In a grinder's control cabinet the 75 kW wheel motor's current, 128 A at 460 V, passes through four switching devices mounted one above the other. We need the conductor that joins one pole of a device to the same pole of the next. Three poles across three gaps make nine per machine, or 54 a year, all interchangeable.

Facing devices are 70 mm apart. Each terminal is a flat face with an M8 thread, 13 mm in from the device's end, so the two threads are 96 mm apart. The terminal lies in a slot 24 mm wide that runs 28 mm into the housing. Both faces are at the same height. Neighbouring poles are 35 mm apart, centre to centre.

One of the nine also passes through a current transformer, whose window is 22 mm wide and 5 mm high. The cabinet is fan-cooled and filtered. The joints' resistance must stay low over the years.

Both terminals lie at one height, so a straight flat bar joins them without a bend. It is sawn from 20 x 3 mm ETP copper and drilled; 54 a year justify no press tool.

The transformer's window sets the section: 20 x 3 mm passes through 22 x 5 mm with 1 mm to spare on every side, so one bar serves all nine places. Its 60 mm² carry 128 A at 2.1 A/mm². Beside a hole 33 mm² remain, or 3.9 A/mm², but only over a short length that is clamped to the terminal. The whole bar gives off about 0.6 W (128² x 35 µΩ).

At 35 mm pitch, 15 mm of air remain between neighbouring bars. The length of 120 mm leaves 3 mm to the end of each slot. The two 9 mm holes, 96 mm apart, give the M8 screws 0.5 mm of play all round for devices mounted slightly off. Tumbling takes off the burrs, which would hold the bar off its terminal, and tin keeps the contact faces from oxidising.

The model, in build123d:

```python
"""Link bar."""

from build123d import *

CUT = Mode.SUBTRACT
LINK_BAR = (120, 20, 3)
LINK_BAR_HOLES = 96
BASE = Location()
METRIC = {
    3: (0.5, 3.2, 5.5, 2.5, 5.5, 2, 2.4), 5: (0.8, 5.5, 8.5, 4, 8, 3.5, 4.7), 6: (1, 6.6, 10, 5, 10, 4, 5.2), 8: (1.25, 9, 13, 6, 13, 5.3, 6.8),
    10: (1.5, 11, 16, 8, 16, 6.4, 8.4), 12: (1.75, 13.5, 18, 10, 18, 7.5, 10.8), 16: (2, 17.5, 24, 14, 24, 10, 14.8),
    20: (2.5, 22, 30, 17, 30, 12.5, 18), 24: (3, 26, 36, 19, 36, 15, 21.5), 48: (5, 52, 72, 36, 75, 30, 38),
}


def block(xs, ys, zs, mode=Mode.ADD, at=BASE):
    spans = [sorted(span) for span in (xs, ys, zs)]
    with Locations(at * Pos(*(low for low, _ in spans))):
        Box(*(high - low for low, high in spans), align=Align.MIN, mode=mode)


def both(half):
    return -half, half


def barrel(d, z0, z1, mode=Mode.ADD, at=BASE):
    places = at if isinstance(at, list) else [at]
    with Locations(*(place * Pos(0, 0, (z0 + z1) / 2) for place in places)):
        Cylinder(d / 2, abs(z1 - z0), mode=mode)


length, width, thick = LINK_BAR
with BuildPart() as part:
    block(both(width / 2), both(length / 2), (0, thick))
    barrel(METRIC[8][1], 0, thick, CUT, list(GridLocations(1, LINK_BAR_HOLES, 1, 2)))

result = part.part
```
